A robot arm stands on a welded steel stand, and this piece closes the top of the stand and takes the robot's foot bolts. Positions are from the column's axis.

- Below: a square column, 250 mm outside, 10 mm wall, 25 mm outer corner radius, welded on.
- Above: four pads, each 105 mm square, centred at (±110, ±110) mm.
- Four M16 bolts at (±135, ±135) mm, with nuts underneath.
- Load: 3 kNm of tipping in any direction, plus the arm's weight.
- Nothing is machined after welding.
- Room: 340 mm square.
- Indoors, with metal dust.
- 800 a year.

Tipping over a diagonal loads one bolt most: 3,000 Nm / 0.382 m = 7.9 kN. That bolt sits 24.5 mm outside the column's rounded corner, where the plate is about 127 mm wide. At 15 mm thick the stress is 7,900 × 24.5 / (127 × 15² / 6) = 41 MPa. Strength would allow less, but the plate isn't faced after welding, and thick plate draws less.

I laser cut it from S235, which welds readily. The 325 mm square ends flush with the pads' outer edges. A 160 mm hole in the middle saves 2.4 kg. Its edge lies 35 mm inside the column's inner faces and just misses the pads' inner corners, so it takes no support away. The four 18 mm bolt holes are drilled in a jig, and the plate is painted with the stand.

CAD program (build123d, mm):

```python
"""Riser top."""

from typing import NamedTuple
from build123d import *

def top(z, x=0, y=0):
    return Plane((x, y, z), (1, 0, 0), (0, 0, 1))


def grid(us, vs):
    return tuple((u, v) for u in us for v in vs)


def both(size):
    return -size, size


class Holes(NamedTuple):
    """Holes into a face. With a thread length they are tapped; seat is a counterbore's diameter and depth; blind ones end in the drill's point."""
    face: Plane
    spots: tuple
    d: float
    depth: float
    thread: float = 0
    seat: tuple = ()
    blind: bool = False


PITCH = {3: 0.5, 4: 0.7, 5: 0.8, 6: 1, 8: 1.25, 10: 1.5, 12: 1.75, 16: 2, 20: 2.5}
CLEAR = {3: 3.4, 4: 4.5, 5: 5.5, 6: 6.6, 8: 9, 10: 11, 16: 18}
CENTRE = ((0, 0),)
RISER_PLATE, RISER_PLATE_T = 325, 15
FOOT_BOLT = 135
FOOT_SPOTS = grid(both(FOOT_BOLT), both(FOOT_BOLT))


def outline(*corners):
    """A sketch through corners (u, v) or (u, v, radius)."""
    with BuildSketch() as sketch:
        points = [c[:2] for c in corners]
        turning = sum(a[0] * b[1] - b[0] * a[1] for a, b in zip(points, points[1:] + points[:1]))
        Polygon(*(points if turning > 0 else points[::-1]), align=None)
        for u, v, radius in (c for c in corners if len(c) == 3):
            fillet(sketch.vertices().sort_by_distance((u, v, 0))[0], radius)
    return sketch.sketch


def disc(d, spots=CENTRE):
    with BuildSketch() as sketch:
        with Locations(*spots):
            Circle(d / 2)
    return sketch.sketch


def tile(width, height, radius=0, at=(0, 0)):
    with BuildSketch() as sketch:
        with Locations(at):
            RectangleRounded(width, height, radius) if radius else Rectangle(width, height)
    return sketch.sketch


def turned(*profile, face=Plane.XY, mode=Mode.ADD):
    """Revolves (diameter, height) corners about a face's normal."""
    section = face.location * (Plane.XZ * outline(*[(d / 2, z) for d, z in profile]))
    revolve(section, Axis(face.origin, face.z_dir), mode=mode)


def hole_shape(h):
    """One hole: counterbore, thread at its major diameter, and the drill's point if it is blind."""
    start = h.seat[1] if h.seat else 0
    profile = [(0, 0), *([(h.seat[0], 0), (h.seat[0], -start)] if h.seat else []), (h.d, -start)]
    if 0 < h.thread < h.depth:
        core = round(h.d - PITCH[h.d] + 0.01, 1)
        profile += [(h.d, -h.thread), (core, -h.thread), (core, -h.depth), (0, -h.depth - 0.3 * core)]
    else:
        profile += [(h.d, -h.depth), (0, -h.depth - 0.3 * h.d * h.blind)]
    with BuildPart() as shape:
        turned(*profile)
    return shape.part


def drill(*patterns):
    for h in patterns:
        shape = hole_shape(h)
        with Locations(*[h.face.location * Pos(u, v) for u, v in h.spots]):
            add(shape, mode=Mode.SUBTRACT)


def pierced(blank, *openings):
    with BuildSketch() as flat:
        add(blank)
        for opening in openings:
            add(opening, mode=Mode.SUBTRACT)
    return flat.sketch


def riser_top_flat():
    return pierced(tile(RISER_PLATE, RISER_PLATE, 4), disc(160))


RISER_TOP_HOLES = Holes(top(RISER_PLATE_T), FOOT_SPOTS, CLEAR[16], RISER_PLATE_T)

with BuildPart() as plate:
    extrude(riser_top_flat(), RISER_PLATE_T)
    drill(RISER_TOP_HOLES)

result = plate.part
```
